Design the hand screw that opens and closes a small holder for watch movements. Distances run along its axis from the fixed jaw's outer face.

- Fixed jaw: a plain 4.2 mm hole, 3.5 mm long including a flat pad on the inner side. The screw turns here and pulls against the outer face.
- Bought E-clip, DIN 6799 size 3.2, 0.6 mm thick: it bears on the pad when the screw pushes. End float is 0.25 mm at most.
- Sliding jaw: tapped M4 x 0.7 over 5.5 mm. The front of its thread moves from 5.5 mm (closed) to 21.5 mm, where at least 3 mm must still engage.
- Bench: 7 mm below the axis.
- Room outside the fixed jaw: 18 mm.
- Load: 0.1 N·m from finger and thumb, giving 118 N of pull. A 15 N grip must stay set.
- Dry bench, skin contact.
- 4,000 a year.

At 4,000 a year, heading tools do not pay, so the screw is turned in one piece from free-cutting steel, then blackened and oiled. Strength is no problem: 118 N on the 3.1 mm thread root is 16 MPa. The 3.6° lead angle holds the setting.

The thread starts 5.4 mm from the datum, just before the closed jaw's, and the shank ends at 25 mm. With the front of the jaw's thread at 21.5 mm, 3 mm still engages, which is just the least allowed. The tip's 0.5 mm chamfer goes below the thread's root, for an easy start.

The clip's groove runs from 3.65 to 4.3 mm, which gives 0.2 mm of float. An undercut behind the shoulder lets it bear flat. A neck 7 mm across and 4 mm long makes that shoulder and holds the knob off the jaw, for the fingers. The knob is 8 mm across and 8 mm long, with a rolled diamond knurl, and clears the bench by 3 mm.

The part in CadQuery (millimetres):

```python
"""Knob screw. The neck's shoulder is at z = 0."""

from math import atan, degrees, pi, radians, sin, tan
import cadquery as cq

JAW_T = 3
PAD_H = 0.5  # the fixed jaw's boss, faced down for the clip to bear on
THREAD_D, PITCH, SHANK_L, TIP_CHAMFER = 4, 0.7, 25, 0.5
CREST_D = THREAD_D - 0.04  # the whole profile lies this much under size, within class 6g
THREAD_TURNS = 28  # enough to close the jaws fully
THREAD_L, THREAD_DEPTH, THREAD_FLAT = THREAD_TURNS * PITCH, 0.61 * PITCH, PITCH / 6
NECK_D, NECK_L = 7, 4
KNOB_D, KNOB_L, KNOB_CHAMFER = 8, 8, 0.5
KNURL_STARTS, KNURL_LEAD, KNURL_DEPTH, KNURL_FLAT = 36, 32, 0.3, 0.1  # rolled diamond knurl
RELIEF_D, RELIEF_W = 3.7, 0.5  # undercut that lets the shoulder bear flat
GROOVE_D = 3.2
GROOVE_W = 0.65
GROOVE_Z = -JAW_T - PAD_H - 0.15  # from the neck's shoulder, with end float


def knurled_knob():
    """Rows of diamonds, each row half a tooth on from the last, trimmed by the chamfers."""
    root, rise = KNOB_D / 2 - KNURL_DEPTH, KNURL_LEAD / KNURL_STARTS / 2
    helix, sunk, rows = atan(2 * pi * root / KNURL_LEAD), KNURL_FLAT / 4, int(KNOB_L / 2 / rise) - 1
    half = rise - KNURL_FLAT / 2 + sunk
    diamond = (
        cq.Workplane("YZ", origin=(root - sunk, 0, 0))
        .polyline([(half * tan(helix), 0), (0, half), (-half * tan(helix), 0), (0, -half)])
        .close()
        .extrude(KNURL_DEPTH + sunk, taper=degrees(atan(sin(helix))))
        .val()
    )

    def diamonds(chosen_rows):
        return cq.Compound.makeCompound([
            diamond.moved(cq.Location((0, 0, rise * row), (0, 0, 1), 360 / KNURL_STARTS * (tooth + row / 2)))
            for row in chosen_rows
            for tooth in range(KNURL_STARTS)
        ])

    blank = (
        cq.Workplane()
        .cylinder(KNOB_L, KNOB_D / 2 + sunk)
        .edges("%CIRCLE")
        .chamfer(KNOB_CHAMFER + sunk)
    )
    # only the end rows reach the chamfers
    return (
        cq.Workplane()
        .cylinder(KNOB_L + 1, root)
        .union(diamonds((-rows, rows)), clean=False)
        .intersect(blank)
        .union(diamonds(range(1 - rows, rows)), clean=False)
    )


def thread_groove():
    """One turn of the 60 degree groove, from z = 0."""
    root, mouth = CREST_D / 2 - THREAD_DEPTH, THREAD_FLAT / 2 + (THREAD_DEPTH + 0.05) * tan(radians(30))
    path = cq.Wire.makeHelix(PITCH, PITCH, root)
    return (
        cq.Workplane("XZ")
        .polyline([
            (root, THREAD_FLAT / 2),
            (root, -THREAD_FLAT / 2),
            (CREST_D / 2 + 0.05, -mouth),
            (CREST_D / 2 + 0.05, mouth),
        ])
        .close()
        .sweep(path, isFrenet=True)
    )


screw = (
    cq.Workplane()
    .circle(CREST_D / 2)
    .extrude(-SHANK_L)
    .edges("<Z")
    .chamfer(TIP_CHAMFER)
    .union(cq.Workplane().circle(THREAD_D / 2).extrude(-(SHANK_L - THREAD_L - PITCH)))
)

groove = thread_groove().val()
grooves = [
    groove.moved(cq.Location((0, 0, PITCH * turn - SHANK_L)))
    for turn in range(-1, THREAD_TURNS)
]
screw = screw.cut(cq.Workplane().newObject(grooves), tol=1e-4)

for z, d, width in ((GROOVE_Z, GROOVE_D, GROOVE_W), (0, RELIEF_D, RELIEF_W)):
    screw = screw.cut(
        cq.Workplane("XY", origin=(0, 0, z)).circle(THREAD_D).circle(d / 2).extrude(-width)
    )
screw = screw.union(cq.Workplane().circle(NECK_D / 2).extrude(NECK_L))

result = screw.union(knurled_knob().translate((0, 0, NECK_L + KNOB_L / 2)), clean=False)
```
